- Helps to hold a hose swivel in its cast aluminium socket, while a hand can still turn the swivel.
- The anodised aluminium swivel is 63.8 mm across, with a groove 14.4 mm wide down to 57.4 mm diameter. The socket's bore is 64 mm.
- Two M8 set screws come through the socket from opposite sides, in the middle of the groove's width. Their tips stop 29 mm from the axis.
- Each screw has its own piece.
- Water at 12 bar on a 60 mm seal pushes the swivel out, and the hose adds 600 N.
- Always wet.
- 160 a year.

The water pushes with 1.2 × 2,827 = 3,390 N. With the hose that makes about 4 kN, or 2 kN for each screw. A bare screw tip would press on one spot of the aluminium groove and plough it as the swivel turns. So a curved strip goes between them.

It is 304 stainless, 14 mm wide and 3 mm thick, laser-cut with spare length, rolled, trimmed and drilled. Trimming takes off the straight ends that the rolls leave: 10 mm of straight would stand 1.5 mm proud, and the bore is only 0.2 mm away. Rolled to 28.8 mm inside radius, it lies wholly within the groove and clears the socket's bore. The screw's tip stands in an 8.2 mm hole at its middle, which stops the strip from turning and takes the thrust. The tip is chamfered to 5.5 mm, so only about 1.55 mm of its full diameter bears in the hole. That makes about 160 MPa, and 304 yields at about 210 MPa.

The strip covers 160°. Its edge then offers about 85 × 3 mm to the groove's flank, or 8 MPa on average. The strip bends a little, though, and most of the thrust passes close to the screw: with 20 mm of edge carrying it all, the pressure there is 33 MPa, still a small part of the aluminium's yield. Being less than half a circle, it is laid on from the side without springing it open. Tumbling rounds the edges that rub.

The part in FreeCAD (millimetres):

```python
"""Swivel shoe. Two lie in the swivel's groove, each on a set screw's tip, and hold the swivel in against the water."""

import FreeCAD as App
import Part
from FreeCAD import Vector

X, Z = Vector(1, 0, 0), Vector(0, 0, 1)
SHOE_R = 28.8
SHOE_T = 3
SHOE_W = 14
SHOE_ARC = 160


def hole(d, place, z_dir=Z, reach=60):
    """A through hole's cylinder along z_dir, reaching both ways from its place."""
    return Part.makeCylinder(d / 2, 2 * reach, place - z_dir * reach, z_dir)


profile = Part.Face(Part.makePolygon([
    Vector(SHOE_R, 0, -SHOE_W / 2),
    Vector(SHOE_R + SHOE_T, 0, -SHOE_W / 2),
    Vector(SHOE_R + SHOE_T, 0, SHOE_W / 2),
    Vector(SHOE_R, 0, SHOE_W / 2),
    Vector(SHOE_R, 0, -SHOE_W / 2),
]))
profile.rotate(Vector(0, 0, 0), Z, -SHOE_ARC / 2)
shoe = profile.revolve(Vector(0, 0, 0), Z, SHOE_ARC)
shoe = shoe.cut(hole(8.2, Vector(SHOE_R, 0, 0), X, 2 * SHOE_T))

result = shoe
Part.show(result)
```
